Design the rubbing seal for a robot's large joint, to keep dust and splashes out without greasing.

Measure from the housing's mouth, z = 0, positive into the housing. Round the mouth runs a machined track of 43.8 mm radius, from z = 0 to a shoulder at 1.8, with a 0.3 mm chamfer at the mouth. The next link ends in a flat face at z = -1, from 41.4 to 43.8 mm radius. The seal turns with that link, while the track slides under it at up to 180°/s. Inside the gap, a steel flange of 41 mm radius must stay free.

A rubber band fixed to the next link is stretched over the seal's outside up to z = 1.5 and presses it inward. The seal is pushed on from the mouth. Quantity: 8,000 a year.

At 180°/s the track passes at 0.14 m/s, dry and for years. PTFE suits that: it slides without grease and gives enough to seal. It can't be injection moulded, so the ring is turned and parted from tube.

The section is an L. A foot 0.7 mm thick lies on the next link's face and leaves 0.3 mm to the housing's mouth, so only the lip touches the housing. The foot reaches in to 42.3 mm radius, 1.3 mm clear of the flange.

The lip is 0.6 mm thick, thin enough for the band to press it round. Its free bore is 43.55 mm in radius, 0.25 mm tight on the track, so it seals before the band adds its share. At the free edge the bore opens to 43.7 mm. The track's chamfer begins at 43.5 mm, so the lip starts over it without catching. It ends at z = 1.5, 0.3 mm short of the shoulder.

The foot is glued to the next link's face, because the band alone wouldn't make the seal turn with that link. Stretched by 0.25 mm, the lip grips the track with about 15 N all round; the band, 1.3 mm thick and stretched by 0.5 mm, grips the seal with only about 1 N, so the seal would stay on the track and rub in the band. PTFE takes glue only when etched, so the foot's flat face is etched after turning; the lip's bore is kept plain, to slide. At assembly the seal is pushed on a little short of its place, its flat face gets a thin film of epoxy all round, and the next link's face pushes it home. Even with the seal stretched on the track, the two faces overlap by at least 1.2 mm. The lip's grip on the track holds the foot in place while the glue sets, and until then the joint mustn't be turned.

The model, in CadQuery:

```python
"""Large slide ring."""

import cadquery as cq

SEAM_GAP = 1  # from a housing's mouth to the next port
SLIDE_GAP = 0.3
BAND_DEPTH = 1.2
LAND, LAND_LEAD = 1.8, 0.3  # the machined track round each housing's mouth
SEAL_LIP, SEAL_PRESS, SEAL_FOOT = 0.6, 0.25, 1.5  # the slide ring's lip is stretched over the land, and the band presses it on

radius = 45
collar_r = radius - BAND_DEPTH


def slide_ring_profile(collar_r):
    """Its foot lies in the seam's gap, etched and glued to the next link's face; its lip rubs on the housing's land, and seals the joint."""
    lip, foot, top = collar_r - SEAL_PRESS, collar_r - SEAL_FOOT, LAND - SLIDE_GAP
    return [
        (lip + SEAL_LIP, -SEAM_GAP),
        (lip + SEAL_LIP, top),
        (lip + LAND_LEAD / 2, top),
        (lip, top - LAND_LEAD),
        (lip, -SLIDE_GAP),
        (foot, -SLIDE_GAP),
        (foot, -SEAM_GAP),
    ]


slide_ring = (
    cq.Workplane("XZ")
    .polyline(slide_ring_profile(collar_r))
    .close()
    .revolve(360, (0, 0), (0, 1))
)

result = slide_ring
```
